This part closes a greased gear room in a robot's elbow and sets the distance between two gears, of 32 and 48 teeth in module 1. It lies in a 148 × 102 mm recess with 32 mm corners; from the larger gear's axis, the recess floor has M4 threads at (±56, ±38) and (±26, ±45) and 6 mm dowels at (42, 42) and (−62, −12), and the room behind is 92 mm across, with a 42 mm pocket for the smaller gear at (40, 0). A 0.5 mm rubber gasket seals the plate to the recess floor. It carries a 1.3 kg motor (50 mm pilot, four M5 on 70 mm), a fixed cable sleeve with a 20 mm head on the gear axis, and a cable shelf with two M4 screws at (−15, −33) and (−39, −33); 400 are needed a year.

The gears fix the motor's pilot at (32 + 48) / 2 = 40 mm from the sleeve's seat. That distance matters more than the load, which is small. I laser-cut the plate from S235. The motor's pilot, the sleeve's seat and both dowel places are then finished in one clamping.

One dowel enters a round hole. The other enters a slot, 9 mm long and 6.02 wide, that points at the first. It stops the plate from turning, and scatter in the dowels' distance cannot keep it from going on.

The thickness is 12 mm so that the motor's threads can end inside the metal. Two of them lie over the gear room, where through holes would let grease out. Each M5 hole is drilled 8.6 mm deep and leaves 3.4. An O-ring groove round the motor's pilot closes the way past the motor. The outline is 0.6 mm smaller than the recess, since the dowels do the locating.

The part in OpenSCAD (millimetres):

```openscad
// J4 motor plate.

$fn = 96;
eps = 0.01;
LARGE_FN = 192;

LEAD = 0.5;
PLAY = 0.02;
PITCH = [[4, 0.7], [5, 0.8]];
CLEAR_4 = 4.5;
GROOVE = [1.1, 2];  // an O-ring's groove: depth and width
SMALL_O_RING = [54, 1.5];
DOWEL_D = 6;
DOWEL_SLOT = 9;

SERVO_PILOT = 50;
SERVO_PCD = 70;
SERVO_SCREW = 5;
SLEEVE_SEAL_D = 18;
J4_PINION = [1, 32, 12];
J4_GEAR = [1, 48, 12];
J4_CENTRES = J4_GEAR[0] * (J4_GEAR[1] + J4_PINION[1]) / 2;
J4_PLATE = [148, 102, 32];
J4_PLATE_THICK = 12;
J4_PLATE_BOLTS = concat(corners(112, 76), corners(52, 90));
J4_PLATE_DOWELS = [[42, 42], [-62, -12]];  // the dowels set the gears' centres
SHELF_BOLTS = [[-15, -33], [-39, -33]];
SLEEVE_HEAD = 20;
SLEEVE_STEP = 3;
SLEEVE_LEAD = 0.3;

function corners(w, h) = [[w / 2, h / 2], [-w / 2, h / 2], [-w / 2, -h / 2], [w / 2, -h / 2]];

// A rectangle (width, height, corner radius).
module outline(size) {
    offset(r = size[2])
        square([size[0] - 2 * size[2], size[1] - 2 * size[2]], center = true);
}

module through_hole(d) {
    translate([0, 0, -eps])
        cylinder(d = d, h = J4_PLATE_THICK + 2 * eps);
}

// A bore from a floor to the top face, with a lead-in chamfer.
module seat(d, floor, lead) {
    translate([0, 0, floor])
        cylinder(d = d, h = J4_PLATE_THICK - floor + eps);
    translate([0, 0, J4_PLATE_THICK - lead])
        cylinder(r1 = d / 2, r2 = d / 2 + lead + eps, h = lead + eps);
}

// A tapped hole down from the top face, with its pilot drill.
module tapped_hole(d, depth) {
    pitch = lookup(d, PITCH);
    drill_depth = depth + 2 * pitch;
    translate([0, 0, J4_PLATE_THICK - depth])
        cylinder(d = d, h = depth + eps);
    translate([0, 0, J4_PLATE_THICK - drill_depth])
        cylinder(d = d - pitch, h = drill_depth + eps);
}

module o_ring_groove(bore, cord) {
    depth = GROOVE[0];
    width = GROOVE[1];
    middle = bore + cord;
    translate([0, 0, J4_PLATE_THICK - depth])
        linear_extrude(depth + eps)
            difference() {
                circle(d = middle + width);
                circle(d = middle - width);
            }
}

// Where a pilot or another dowel centres the mate, this dowel only clocks it: its slot points at that centre.
module dowel_slot(point, centre) {
    width = DOWEL_D + PLAY;
    run = point - centre;
    translate(point)
        rotate(atan2(run[1], run[0]))
            hull()
                for (side = [-1, 1])
                    translate([side * (DOWEL_SLOT - width) / 2, 0])
                        through_hole(width);
}

module motor_plate_cuts() {
    seat(SERVO_PILOT, -eps, LEAD, $fn = LARGE_FN);
    for (k = [0:3])
        rotate(45 + 90 * k)
            translate([SERVO_PCD / 2, 0])
                tapped_hole(SERVO_SCREW, 7);
    o_ring_groove(SMALL_O_RING[0], SMALL_O_RING[1], $fn = LARGE_FN);
}

difference() {
    linear_extrude(J4_PLATE_THICK)
        outline([J4_PLATE[0] - 0.6, J4_PLATE[1] - 0.6, J4_PLATE[2]], $fn = LARGE_FN);

    translate([J4_CENTRES, 0])
        motor_plate_cuts();

    // screw holes
    for (p = J4_PLATE_BOLTS)
        translate(p)
            through_hole(CLEAR_4);

    // sleeve seat and passage
    seat(SLEEVE_HEAD, SLEEVE_STEP, SLEEVE_LEAD);
    through_hole(SLEEVE_SEAL_D + 0.5);

    // dowels
    translate(J4_PLATE_DOWELS[0])
        through_hole(DOWEL_D);
    dowel_slot(J4_PLATE_DOWELS[1], J4_PLATE_DOWELS[0]);

    // socket shelf
    for (p = SHELF_BOLTS)
        translate(p)
            tapped_hole(4, 8);
}
```
